- Core inside the root of a moulded nylon propeller blade; it takes the blade's pull to a steel pivot pin.
- Pin: 9.96 mm, on which the blade swings by hand.
- Pull: 4.5 kN at top speed, outward along the blade.
- Datum: the pin's axis. The root is a 30 mm boss, 13 mm thick. At 45 mm out the blade is 6.5 mm thick and reaches from 17 mm ahead of the datum line to 20 mm behind; it is thickest about 6 mm ahead.
- In the mould, 2.5 mm pins press on both faces, on an 8.5 mm radius.
- The same piece must serve left- and right-hand blades.
- Twelve per aircraft, 1,200 a year.

The pull bears on 9.96 × 3.04 mm of metal: 149 MPa. Beside the hole the eye has 12.8 × 3.04 mm, which sees 116 MPa. 7075-T6 carries both with a factor above three, which I want under a load that returns on every flight.

A flat piece can be turned over for the other hand, so I cut it by laser from 3.04 mm sheet. The 10.2 mm hole is then drilled and reamed, because the pin turns in it.

The eye's 11.5 mm radius gives the mould's pins a full seat. A tang tapers to a 7 mm radius, 39 mm out, and leans 4° toward the thickest part of the blade. There it leaves more than 1 mm of nylon on each face. Nylon flows through two 4 mm holes in the tang and locks it.

The part in OpenSCAD (millimetres):

```openscad
// Blade insert. An eye with a tapered tang; the blade is moulded round it, and keys into its holes.

$fn = 96;
eps = 0.01;

function polar(r, angle) = [r * cos(angle), r * sin(angle)];

// the metal eye in the root, which bears on the pivot and keeps the moulded walls even
INSERT_T = 3.04;
INSERT_EYE_R = 11.5;
INSERT_TIP_R = 7;
INSERT_L = 39;
INSERT_SLANT = 4;
INSERT_KEY_D = 4;
INSERT_KEYS = [for (along = [20, 30]) polar(along, INSERT_SLANT)];
BLADE_BORE = 10.2;

module holes(places, d) {
    for (p = places)
        translate([p[0], p[1], -eps])
            cylinder(d = d, h = INSERT_T + 2 * eps);
}

module insert() {
    tip = polar(INSERT_L, INSERT_SLANT);
    difference() {
        linear_extrude(height = INSERT_T)
            hull() {
                circle(r = INSERT_EYE_R);
                translate(tip)
                    circle(r = INSERT_TIP_R);
            }
        holes([[0, 0]], BLADE_BORE);
        holes(INSERT_KEYS, INSERT_KEY_D);
    }
}

insert();
```
